Design the propeller for the two rotors of a light quadcopter that turn anticlockwise, seen from above. It should lift 67 gf at 7,200 rpm with about 6.5 mN m, and 45 gf in hover.

Heights are from the top of the rotor shaft. The shaft is a hexagon, 3.2 mm across flats, down to -10.2 mm, where a round collar 3.7 mm across begins, with an M1.6 thread in its end. The screw's head is 3.2 mm across and 1.3 mm high, and thread lock keeps the screw from backing out. Owners change propellers themselves.

The next rotor's axis is 132 mm away, with a propeller of the same size. A motor tower beside the shaft reaches up to -7.2 mm and lies between 6.3 and 17.2 mm from the axis. A bush below the hexagon has its top at -12.7 mm.

Expect knocks against walls and furniture, at 0 to 40 °C. We need 200,000 a year.

Low power in hover calls for the largest disc that fits. A radius of 60 mm leaves 12 mm to the next propeller.

The two blades are widest near 18 mm from the axis, about 22 mm along the chord, where they stand at some 24°. They flatten to about 6° at the tip, since the tip moves faster. The lift is calculated and needs a test. Their lowest edge stays over 2 mm above the motor tower.

An impact copolymer of polypropylene bends in a knock where a stiffer plastic would crack; plain homopolymer turns brittle near 0 °C. Blades are about 1.1 mm thick in the middle and 0.8 mm at the edges, and thicker toward the hub.

A long sleeve, 5.7 mm across, surrounds the hexagon over 10 of its 10.2 mm and spreads the torque. It ends 0.2 mm above the collar: with no gap, a sleeve moulded slightly long would seat there and not on the shaft's end. Its socket widens slightly downward, to leave the mould and slip on easily. A 1.2 mm floor is clamped on the shaft's end by the screw, whose head lies in a recess. The mould is fed at the hub's top through two pin gates, one on each blade's side of the recess, so both blades fill alike.

CAD program (CadQuery, mm):

```python
"""Propeller A."""

import math
import cadquery as cq

WALL = 1.2  # floor under the screw's head
DRAFT = 0.7  # degrees, on the sleeve and the screw's recess
SLOPE = math.tan(math.radians(DRAFT))
HEX_AF = 3.2
SHAFT_TOP = 45
SHAFT_THREAD = 1.6
HUB_TOP, HUB_T, SLEEVE_BOTTOM, SLEEVE_D, RECESS_D = 51, 3.2, 35, 5.7, 3.8  # the sleeve ends 0.2 above the shaft's collar
BLADE = [(2, 2, -1.2, -2, -3, 0), (9, 4.8, -1.2, -6.5, -6.6, 0.9), (18, 8.2, -1.3, -12.6, -10.7, 2.2), (40, 6.5, -1.7, -8.4, -6.5, 1.4), (60, 4.9, -2.1, -4.8, -3.2, 0.7)]
BLADE_TIP_R = 3
HUB = [(-6.2, -1.7), (0, -3.4), (6.2, -1.7), (6.2, 1.7), (0, 3.4), (-6.2, 1.7)]
BLADE_T, BLADE_EDGE = 1.1, 0.8


def pin(d, root, tip):
    """A drafted boss or core pin, d across at its tip."""
    length = abs(tip - root)
    return cq.Workplane(obj=cq.Solid.makeCone(d / 2 + SLOPE * length, d / 2, length, cq.Vector(0, 0, root), cq.Vector(0, 0, tip - root)))


def blade_row(r):
    a, b = next(((a, b) for a, b in zip(BLADE, BLADE[1:]) if r <= b[0]), BLADE[-2:])
    return [u + (v - u) * (r - a[0]) / (b[0] - a[0]) for u, v in zip(a, b)]


def blade_rows():
    """The blade table at even steps, its corners eased, from inside the hub to past the tip."""
    return [[sum(column) / 5 for column in zip(*(blade_row(r + k) for k in (-2, -1, 0, 1, 2)))] for r in range(2, 63, 4)]


def camber_line(row, thick):
    """Points along a blade section from the leading to the trailing edge: with thick = 1 or -1 its top or underside."""
    r, lead_y, lead_z, trail_y, trail_z, camber = row
    points = []
    for u in (0, 0.2, 0.4, 0.6, 0.8, 1):
        bulge = 4 * u * (1 - u)
        slope = (trail_z - lead_z + 4 * camber * (1 - 2 * u)) / (trail_y - lead_y)
        depth = (BLADE_EDGE + (BLADE_T - BLADE_EDGE + 1.5 / (r + 2)) * bulge) * math.hypot(1, slope)
        points.append(cq.Vector(r, lead_y + (trail_y - lead_y) * u, lead_z + (trail_z - lead_z) * u + camber * bulge + thick * depth / 2))
    return points


def blade_form():
    sections, (tip, lead, _, trail, *_) = [], BLADE[-1]
    for row in blade_rows():
        top, under = camber_line(row, 1), camber_line(row, -1)[::-1]
        sections.append(cq.Wire.assembleEdges([
            cq.Edge.makeSpline(top, parameters=list(range(6))),
            cq.Edge.makeLine(top[-1], under[0]),
            cq.Edge.makeSpline(under, parameters=list(range(6))),
            cq.Edge.makeLine(under[-1], top[0]),
        ]))
    plan = (
        cq.Workplane("XY", origin=(0, 0, -14))
        .polyline([(0, trail - 40), (tip, trail + 1.2), (tip, lead - 1.2), (0, lead + 40)])
        .close()
        .extrude(16)
        .edges("|Z and >X")
        .fillet(BLADE_TIP_R)
    )
    return cq.Workplane(obj=cq.Solid.makeLoft(sections)).intersect(plan)


def make_propeller_a():
    """Turns anticlockwise, seen from above; z = 0 is the hub's top."""
    seat, bottom = SHAFT_TOP - HUB_TOP, SLEEVE_BOTTOM - HUB_TOP
    hub = (
        cq.Workplane("XY", origin=(0, 0, -HUB_T))
        .polyline(HUB)
        .close()
        .extrude(HUB_T)
        .edges("|Z and (<Y or >Y)")
        .fillet(5)
        .edges("|Z and (<X or >X)")
        .fillet(1)
        .faces(">Z")
        .edges()
        .chamfer(0.35)
    )
    blade = blade_form()
    screw_hole = cq.Workplane("XY", origin=(0, 0, seat)).circle((SHAFT_THREAD + 0.2) / 2).extrude(WALL)
    socket_af = HEX_AF + 0.06
    mouth_af = socket_af + 2 * (seat - bottom) * math.tan(math.radians(0.55))
    socket = (  # hexagon socket
        cq.Workplane("XY", origin=(0, 0, seat))
        .polygon(6, socket_af / math.cos(math.pi / 6))
        .workplane(offset=bottom - seat)
        .polygon(6, mouth_af / math.cos(math.pi / 6))
        .loft(ruled=True)
    )
    return (
        hub.union(pin(SLEEVE_D, -1, bottom))
        .union(blade)
        .union(blade.rotate((0, 0, 0), (0, 0, 1), 180))
        .cut(pin(RECESS_D, 0, seat + WALL))
        .cut(screw_hole)
        .cut(socket)
    )


result = make_propeller_a()
```
